Hold an ultrasonic ranger upright at the nose of a small robot car, looking straight ahead.

The ranger is a 45 x 20 mm board with two cans on its front, 16 mm in diameter, 12 mm long and 25.5 mm apart. A crystal stands between them, 6.9 mm below the line of their centres, within an 11 x 5 mm outline with round ends; it is about 3.5 mm tall. The board's lower edge is 9 mm below that line.

Two posts, 14 mm apart across the car, end in M3 studs 6 mm high. Take their shoulders as datum. Another board's edge lies 11.8 mm behind the studs at the same level.

A hand may push the cans backwards with 20 N. Pupils mount the part with a spanner. It must not short the ranger's joints. 5,000 a year.

An L does this: a foot on the studs and an upright that the cans pass through. Acrylic insulates the joints. Laser cutting and one hot bend need no mould, and the 3 mm sheet takes an inside radius of 3 mm.

The foot ends 7 mm behind the studs, 4.8 mm short of the next board. Its 3.2 mm holes start only 2.4 mm behind the bend, less than the sheet's thickness, so the bender's cooled bars must cover them while the strip is heated, or they distort. The can centres sit 23.2 mm above the shoulders, which puts the ranger's lower edge 8 mm above the stud tips and leaves room for the nuts.

The can holes are 16.4 mm, with 3.5 mm of material round the outside. The cans would slide back out of them, so both are glued in with neutral-cure silicone, which does not craze acrylic. Over 2 x 3.14 x 16 x 3 = 301 mm² of glue, 20 N is about 0.07 MPa, which silicone bears easily. A slot between them takes the crystal, so the board can come within 1.8 mm of the upright.

At 20 N the foot sees 20 x 23.2 = 464 N mm. Beside the holes 42.6 mm of width is left, so the stress is about 7 MPa.

CAD program (CadQuery, mm):

```python
"""Bracket."""

import math

import cadquery as cq

SIDES = (-1, 1)
M3_HOLE = 3.2
SHEET = 3
SLOT_PLAY = 0.4
BRACKET_PITCH = 14
BRACKET_FRONT = -10
BRACKET_BACK = 7
BEND_R = 3
CAN_PITCH, CAN_Z, LOBE_R = 25.5, 23.2, 11.75
TRANSDUCER_D = 16
CRYSTAL_SLOT, CRYSTAL_DROP = (11, 5), 6.9  # window for the ranger's HC-49/S crystal, and its place under the cans
BRACKET_W = CAN_PITCH + 2 * LOBE_R
PITCH = 2.54


def row(count, pitch=PITCH, y=0):
    return [((k - (count - 1) / 2) * pitch, y) for k in range(count)]


def both(*points):
    return [(side * x, y) for x, y in points for side in SIDES]


def bracket_upright():
    """The upright above the bend; y is the height over the foot's underside."""
    bridge = 3  # height of the web between the lobes, over the cans' centres
    notch_x = CAN_PITCH / 2 - math.sqrt(LOBE_R**2 - bridge**2)
    return (
        cq.Workplane("XZ", origin=(0, BRACKET_FRONT, 0))
        .moveTo(-BRACKET_W / 2, BEND_R + SHEET)
        .lineTo(BRACKET_W / 2, BEND_R + SHEET)
        .lineTo(BRACKET_W / 2, CAN_Z)
        .threePointArc((CAN_PITCH / 2, CAN_Z + LOBE_R), (notch_x, CAN_Z + bridge))
        .lineTo(-notch_x, CAN_Z + bridge)
        .threePointArc((-CAN_PITCH / 2, CAN_Z + LOBE_R), (-BRACKET_W / 2, CAN_Z))
        .close()
        .extrude(-SHEET)
        .edges("|Y")
        .filter(lambda e: abs(e.Center().x) < 3)
        .fillet(1.5)
        .pushPoints(row(2, CAN_PITCH, CAN_Z))
        .circle((TRANSDUCER_D + SLOT_PLAY) / 2)
        .cutBlind(-SHEET)
        .pushPoints(both((20.7, 14)))
        .circle(1.5)
        .cutBlind(-SHEET)
        .pushPoints([(0, CAN_Z - CRYSTAL_DROP)])
        .slot2D(*CRYSTAL_SLOT)
        .cutBlind(-SHEET)
    )


outer = BEND_R + SHEET
bend_y = BRACKET_FRONT + outer
diagonal = math.sqrt(0.5)

foot = (
    cq.Workplane("YZ")
    .moveTo(BRACKET_FRONT, outer)
    .threePointArc((bend_y - outer * diagonal, outer - outer * diagonal), (bend_y, 0))
    .lineTo(BRACKET_BACK, 0)
    .lineTo(BRACKET_BACK, SHEET)
    .lineTo(bend_y, SHEET)
    .threePointArc(
        (bend_y - BEND_R * diagonal, outer - BEND_R * diagonal),
        (BRACKET_FRONT + SHEET, outer),
    )
    .close()
    .extrude(BRACKET_W / 2, both=True)
)

screw_holes = (
    cq.Workplane("XY")
    .pushPoints(row(2, BRACKET_PITCH))
    .circle(M3_HOLE / 2)
    .extrude(SHEET)
)

result = foot.union(bracket_upright()).cut(screw_holes)
```
